Each wheel of a small indoor robot needs a piece that holds its gearmotor against turning and carries the wheel in the motor's stead; 16,000 a year are needed. With x outward from the gearbox face and z up from the axle, the motor is 12 wide and 10 high, the wheel's brass coupler has a 6.4 mm journal from x 1 to a shoulder at x 13.3, and an M2 set screw at x 6.5 must be reached from above; the tray offers seats at z 0 with screw pilots for 2.2 mm at (-1.2, ±10.2) and 1.9 mm holes at (-11.8, ±10.2), 15.8 mm clear between them, a floor at z -5, sunk to z -5.5 under the motor, and an axle notch of 5.1 mm radius. The floor pushes up with as much as 44 N at x 18, the motor gives up to 73 mN m, and the wheel turns at 180 rpm indoors, without seals.

A journal turning in plastic, with no ball bearing, points to acetal, which runs well on brass. The sleeve is 13.2 mm long and 9.6 mm outside, so it passes the tray's notch. Its outer end takes 44 × 17 / 12.2 = 61 N, which gives about 11 MPa at the root.

The bore is moulded undersize by a slide and then reamed to 6.5 mm, because the draft a moulded bore needs would leave the journal loose at one end. That leaves 0.1 mm of play.

The motor hangs on its shaft in a channel open below, with at least 0.05 mm at each side and 0.3 mm above. The channel takes torque only and clamps nothing, so creep can't loosen it.

The foot is 1.8 mm thick and 26 mm wide. Two screws near the wheel hold it down, with about 60 N on each, and two 1.8 mm pegs place it. A 2.2 mm hole in the sleeve admits the set screw's key, and grease.

CAD program (FreeCAD, mm):

```python
"""Motor saddle. Its sleeve reaches into the hub and is the wheel's bearing. Its channel covers the gears and takes only the torque of the 12 x 10 gearbox.

A hand of 100 N on the head puts 44 N on one wheel: 61 N (3 MPa) on the sleeve's outer end, 11 MPa in its root, 60 N on each screw."""

import math
import FreeCAD as App
import Part
from FreeCAD import Vector

CORE_DRAFT = 0.75
LEAD_IN = 0.3
SMALL_CLEAR = 2.4
MOTOR_W = 12
MOTOR_H = 10
SADDLE_L, SADDLE_WALL, SADDLE_SKIRT, SADDLE_DRAFT = 14, 1.6, 4.4, 0.5
SADDLE_FIT = 0.1
SADDLE_HEADROOM = 0.3
FOOT_T, FOOT_Y, SADDLE_SCREW_Y, SADDLE_SCREW_X, SADDLE_PEG_X = 1.8, 13, 10.2, -1.2, -11.8
SADDLE_PEG_D, SADDLE_PEG_L = 1.8, 2
SLEEVE_D, SLEEVE_BORE, SLEEVE_CORE_D, SLEEVE_L, KEY_HOLE_D = 9.6, 6.5, 6, 13.2, 2.2
COUPLER_START = 1
SET_SCREW_Z = 5.5
X_AXIS = Vector(1, 0, 0)
Z_AXIS = Vector(0, 0, 1)


def tan(degrees):
    return math.tan(math.radians(degrees))


def post(d, root_z, tip_z, draft=CORE_DRAFT):
    """A round boss or cored hole on the z axis: d at its tip, wider toward its root."""
    height = abs(tip_z - root_z)
    return Part.makeCone(d / 2, d / 2 + height * tan(draft), height, Vector(0, 0, tip_z), Vector(0, 0, root_z - tip_z))


def drafted_box(x, y, height, draft_x=SADDLE_DRAFT, draft_y=SADDLE_DRAFT):
    """A box on the z axis: x by y at z = 0, narrower toward its tip at z = height."""
    h = abs(height)
    x_tip, y_tip = x / 2 - h * tan(draft_x), y / 2 - h * tan(draft_y)
    box = Part.makeWedge(-x / 2, 0, -y / 2, -y_tip, -x_tip, x / 2, h, y / 2, y_tip, x_tip)
    return box.rotated(Vector(0, 0, 0), X_AXIS, math.copysign(90, height))


def drafted_plate(x, y, height, radius):
    """A plate on the z axis with round corners: x by y at z = 0, narrower toward its top."""
    cx, cy = x / 2 - radius, y / 2 - radius
    corners = []
    for px, py, turn in [(cx, cy, 0), (-cx, cy, 90), (-cx, -cy, 180), (cx, -cy, 270)]:
        centre = Vector(px, py, 0)
        corner = Part.makeCone(radius, radius - height * tan(SADDLE_DRAFT), height, centre, Z_AXIS, 90)
        corners.append(corner.rotated(centre, Z_AXIS, turn))
    along = drafted_box(x, 2 * cy, height, draft_y=0)
    across = drafted_box(2 * cx, y, height, draft_x=0)
    return along.multiFuse([across] + corners).removeSplitter()


def peg(d, length):
    """A locating peg that hangs from z = 0, with its lead-in."""
    shank = Part.makeCylinder(d / 2, length - LEAD_IN, Vector(0, 0, LEAD_IN - length))
    return shank.fuse(Part.makeCone(d / 2 - LEAD_IN, d / 2, LEAD_IN, Vector(0, 0, -length)))


SADDLE_H = MOTOR_H / 2 + SADDLE_HEADROOM


def saddle_channel():
    """The room of the motor in its saddle: open below and behind."""
    height = SADDLE_H + SLEEVE_D
    grow = 2 * height * tan(SADDLE_DRAFT)
    channel = drafted_box(2 * SADDLE_L + grow, MOTOR_W + SADDLE_FIT + grow, height)
    return channel.translated(Vector(-SADDLE_L, 0, -SLEEVE_D))


def sleeve_core():
    """The sleeve's bore as it is moulded, before it is reamed, with the lead-in at its mouth."""
    r, mouth = SLEEVE_CORE_D / 2, SLEEVE_BORE / 2 + LEAD_IN
    wide = r + SLEEVE_L * tan(SADDLE_DRAFT)
    start = SLEEVE_L - (mouth - wide)
    bore = Part.makeCone(r, wide, start, Vector(0, 0, 0), X_AXIS)
    return bore.fuse(Part.makeCone(wide, mouth, mouth - wide, Vector(start, 0, 0), X_AXIS))


def motor_saddle(reamed=True):
    length, width = SADDLE_L + SADDLE_WALL, MOTOR_W + SADDLE_FIT + 2 * SADDLE_WALL
    middle = Vector(SADDLE_WALL - length / 2, 0, 0)

    top = SADDLE_H + SADDLE_WALL
    body = drafted_box(length, width + 2 * SADDLE_FIT, top)
    edges = [e for e in body.Edges if e.CenterOfMass.z > top - 0.01 and abs(e.CenterOfMass.y) > 1]
    body = body.makeFillet(1.2, edges).translated(middle)
    foot = drafted_plate(length, 2 * FOOT_Y, FOOT_T, 2).translated(middle)
    skirt = drafted_box(length, width + 2 * SADDLE_FIT, -SADDLE_SKIRT).translated(middle)
    sleeve = Part.makeCylinder(SLEEVE_D / 2, SLEEVE_L, Vector(0, 0, 0), X_AXIS)
    saddle = body.fuse(foot).removeSplitter()
    saddle = saddle.fuse(skirt).removeSplitter()
    saddle = saddle.fuse(sleeve).removeSplitter()
    saddle = saddle.cut(saddle_channel()).cut(sleeve_core())

    for way in (1, -1):
        pin = peg(SADDLE_PEG_D, SADDLE_PEG_L).translated(Vector(SADDLE_PEG_X, way * SADDLE_SCREW_Y, 0))
        saddle = saddle.fuse(pin)
    saddle = saddle.removeSplitter()
    for way in (1, -1):
        saddle = saddle.cut(Part.makeCylinder(SMALL_CLEAR / 2, FOOT_T, Vector(SADDLE_SCREW_X, way * SADDLE_SCREW_Y, 0)))

    # for the set screw's key, and for grease
    key_hole = post(KEY_HOLE_D, SLEEVE_D, 0).translated(Vector(COUPLER_START + SET_SCREW_Z, 0, 0))
    saddle = saddle.cut(key_hole)
    if reamed:
        saddle = saddle.cut(Part.makeCylinder(SLEEVE_BORE / 2, SLEEVE_L, Vector(0, 0, 0), X_AXIS))
    return saddle.removeSplitter()


result = motor_saddle()
Part.show(result)
```
